This is the underside of the left wing on a hand-launched aircraft that lands on grass. It covers a foam core and meets the upper skin.

- Plan, x aft from the nose: leading edge at x = 241 at the root and 284 at the tip, trailing edge at x = 527, span 390 mm. The wing rises 2°, and its root must meet an upright fuselage face.
- Depth under the chord plane: no more than 8 mm anywhere, 4.6 mm at the hinge line (x = 477), closing to 0.5 mm at the trailing edge.
- Elevon opening: from the hinge line aft, 35 to 355 mm from the root.
- A flat servo cover, 52 x 44 mm with 4 mm corners, lies flush, centred at x = 374, 186 mm from the root.
- Aerials nearby must see through it. Sun, dry air up to 40 °C.
- Under 40 g; 60 a year.

The shape is a shallow dish with a rounded front, which suits vacuum forming over one simple tool, affordable at 60 a year. ASA stands sunlight and lets radio through. At 0.35 mm the skin weighs about 32 g: 85,000 mm² x 0.35 mm x 1.07 g/cm³. The core behind it keeps it in shape.

The middle of the section, from 22% to 70% of the way to the hinge, is a true flat 6.6 mm under the chord. The servo's cover lies wholly within it, so the cover can be flat too.

After forming, a router trims the edges and cuts the openings. The cover's has 0.3 mm clearance all round. The elevon's starts 0.4 mm ahead of the hinge line and has 1.5 mm corner radii, so that no crack starts there. The root is trimmed upright, not square to the skin, which takes out the 2° and leaves a 0.2 mm gap to the fuselage.

The part in CadQuery (millimetres):

```python
"""Left lower skin."""

import math
import cadquery as cq

SKIN = 0.35
SEAM = 0.08
PANEL, DIHEDRAL, ROOT_GAP = 390, 2, 0.2
LEAD, HINGE_X, TRAIL, EDGE = (241, 284), 477, 527, 0.5
FLAT, SOLE, HINGE_LOW = (0.22, 0.7), 6.6, 4.6
WING_CHIN = [(0, 0), (0.01, 2.4), (0.035, 4.1), (0.08, 5.4), (0.15, 6.3), (FLAT[0], SOLE)]
WING_HEEL = [(0.85, 6), (1, HINGE_LOW)]
ELEVON = (35, 355)
HINGE_GAP = 0.4
COVER_AT = (374, 186)
COVER = (52, 44)
COVER_R = 4


def eased(table, x):
    """The row at x, on smooth curves through the rows of the table."""
    k = max(i for i in range(len(table) - 1) if i == 0 or table[i][0] <= x)
    rate = lambda i, c: (table[i + 1][c] - table[i][c]) / (table[i + 1][0] - table[i][0])

    def slope(i, c):
        if i in (0, len(table) - 1):
            return rate(min(i, len(table) - 2), c)
        before, after = table[i][0] - table[i - 1][0], table[i + 1][0] - table[i][0]
        return (rate(i - 1, c) * after + rate(i, c) * before) / (before + after)

    h = table[k + 1][0] - table[k][0]
    t = (x - table[k][0]) / h
    return [(1 + 2 * t) * (1 - t) ** 2 * table[k][c] + t * (1 - t) ** 2 * h * slope(k, c) + t * t * (3 - 2 * t) * table[k + 1][c] + t * t * (t - 1) * h * slope(k + 1, c) for c in range(1, len(table[0]))]


def between(pair, share):
    return pair[0] + (pair[1] - pair[0]) * share


def slab(x0, x1, y0, y1, z0, z1):
    return cq.Workplane("XY").box(x1 - x0, y1 - y0, z1 - z0, centered=False).translate((x0, y0, z0))


def oblong(x0, x1, y0, y1, z0, z1, radius):
    """A slab with rounded upright edges."""
    return slab(x0, x1, y0, y1, z0, z1).edges("|Z").fillet(radius)


def across(span):
    """The plane of a section, with its heights downward."""
    return cq.Plane(origin=(0, span, 0), xDir=(1, 0, 0), normal=(0, 1, 0))


def half_section(plane, rows, inset, past):
    """One side of an aerofoil, so far under its skin and so much longer, closed well under the chord. A row: x, height, and "line" if it is reached in a straight line."""
    points, straight = [cq.Vector(row[0], row[1]) for row in rows], [len(row) > 2 for row in rows]
    roots = [math.sqrt(p.x - points[0].x) for p in points]
    table = [(r, p.y) for r, p in zip(roots, points)]
    ways = [cq.Vector(2 * r, (eased(table, r + 0.001)[0] - p.y) / 0.001) for r, p in zip(roots, points)]
    for k in range(1, len(points)):
        if straight[k]:
            run = points[k] - points[k - 1]
            ways[k - 1], ways[k] = [run * (2 * roots[i] / run.x) for i in (k - 1, k)]
    points = [p + cq.Vector(w.y, -w.x).normalized() * inset for p, w in zip(points, ways)]
    points[-1] = points[-1] + ways[-1] * ((rows[-1][0] + past - points[-1].x) / ways[-1].x)
    ends = sorted({0, *(i for k in range(len(points)) if straight[k] for i in (k - 1, k))})

    nose, tail = points[0], points[-1]
    section = cq.Workplane(plane).moveTo(nose.x, nose.y)
    for a, b in zip(ends, ends[1:]):
        if straight[b]:
            section = section.lineTo(points[b].x, points[b].y)
        else:
            section = section.spline(
                points[a:b + 1],
                tangents=[ways[i] * (roots[b] - roots[a]) for i in (a, b)],
                parameters=[(r - roots[a]) / (roots[b] - roots[a]) for r in roots[a:b + 1]],
                scale=False,
            )
    return section.lineTo(tail.x, -6).lineTo(nose.x, -6).close().val()


def chord_x(span, share):
    return between((between(LEAD, span / PANEL), HINGE_X), share)


def wing_rows(span):
    return [
        *((chord_x(span, f), h) for f, h in WING_CHIN),
        (chord_x(span, FLAT[1]), SOLE, "line"),
        *((chord_x(span, f), h) for f, h in WING_HEEL),
        (TRAIL, EDGE, "line"),
    ]


def wing_half(inset=0, past=0):
    """All over the lower surface of the right wing: x aft, y along the span from the root, z up from the chord."""
    sections = [half_section(across(span), wing_rows(span), inset, past) for span in (-1 - past, PANEL + past)]
    return cq.Workplane(obj=cq.Solid.makeLoft(sections, True))


NOTCH = (HINGE_X - HINGE_GAP, TRAIL + 10, *ELEVON)
NOTCH_R = 1.5


def servo_opening(play):
    return oblong(
        COVER_AT[0] - COVER[0] / 2 - play, COVER_AT[0] + COVER[0] / 2 + play,
        COVER_AT[1] - COVER[1] / 2 - play, COVER_AT[1] + COVER[1] / 2 + play,
        -30, 0, COVER_R + play,
    )


skin = (
    wing_half()
    .cut(slab(200, 600, -20, PANEL + 20, -SEAM, 40))
    .cut(wing_half(SKIN, 4))
    .cut(slab(200, 600, -20, ROOT_GAP, -40, 40).rotate((0, 0, 0), (1, 0, 0), -DIHEDRAL))
    .cut(oblong(*NOTCH, -30, 30, NOTCH_R))
    .cut(servo_opening(0.3))
)

result = skin.mirror("XZ")
```
